A strain wave gear's cam sits on the end of a hollow motor shaft in a robot's wrist. This part holds it there, and stops the gear's grease from creeping into the shaft. Distances are from the cam's front face.

- Shaft: thread M15 × 1, standing out 3.5 mm; bore 11.
- The clamping force passes through cam, sleeve and bearing ring to a shoulder on the shaft. The gear's thrust is 50 N, either way.
- A 10 mm tube runs through the middle and turns with the output. A lip seal 10 × 14 × 3 closes the gap round it.
- The gear's cup goes on afterwards: about 34 mm inside, with screw heads from 10.6 mm on.
- It spins at up to 3,950 rpm.
- Needed: 3,000 a year.

One part can be nut and seal carrier, since both sit on the same axis. The rear is threaded M15 × 1 for 5 mm and takes the shaft's 3.5. Over that grip, 50 N shears the thread with less than 1 MPa, so aluminium carries the thrust easily and adds little inertia to a fast shaft.

The thread's core is 14 mm, exactly the seal's outside. One straight bore therefore serves both, and the last 3 mm in front stay free of thread as the seal's seat.

The nut is 9.7 long, which leaves 0.9 to the screw heads in the cup. Its rear is round, 23 across, and bears on the cam. The front 4.5 mm is a 19 mm hexagon, so an ordinary socket tightens it before the cup goes on. It is turned and tapped from bar in line with the seal's seat, and the hexagon is milled.

The part in CadQuery (millimetres):

```python
"""Wrist cam nut."""

import math
import cadquery as cq

LEAD = 0.4  # lead-in chamfer
PITCH = 1  # fine from M8 on
STUB = 7.5
NUT_FLATS = 19
NUT_R = 11.5
NUT = 9.7
NUT_HEX = 4.5
NUT_GRIP = 3.5
TUBE_SEAL_R = 7

core = 2 * STUB - PITCH

# It clamps the wave generator at z = 0, and carries the seal that runs on the output tube.
nut = (
    cq.Workplane("XZ")
    .polyline([
        (core / 2, -0.7),
        (core / 2 + 0.7, 0),
        (NUT_R - LEAD, 0),
        (NUT_R, -LEAD),
        (NUT_R, -NUT),
        (TUBE_SEAL_R + LEAD, -NUT),
        (TUBE_SEAL_R, -NUT + LEAD),
    ])
    .close()
    .revolve(360, (0, 0), (0, 1))
)

around_hex = (
    cq.Workplane("XY", origin=(0, 0, -NUT))
    .circle(NUT_R + 1)
    .polygon(6, NUT_FLATS / math.cos(math.pi / 6))
    .extrude(NUT_HEX)
)

# threads are plain, at their major diameter
thread = cq.Workplane("XY").circle(STUB).extrude(-(NUT_GRIP + 1.5))

result = nut.cut(around_hex).cut(thread)
```
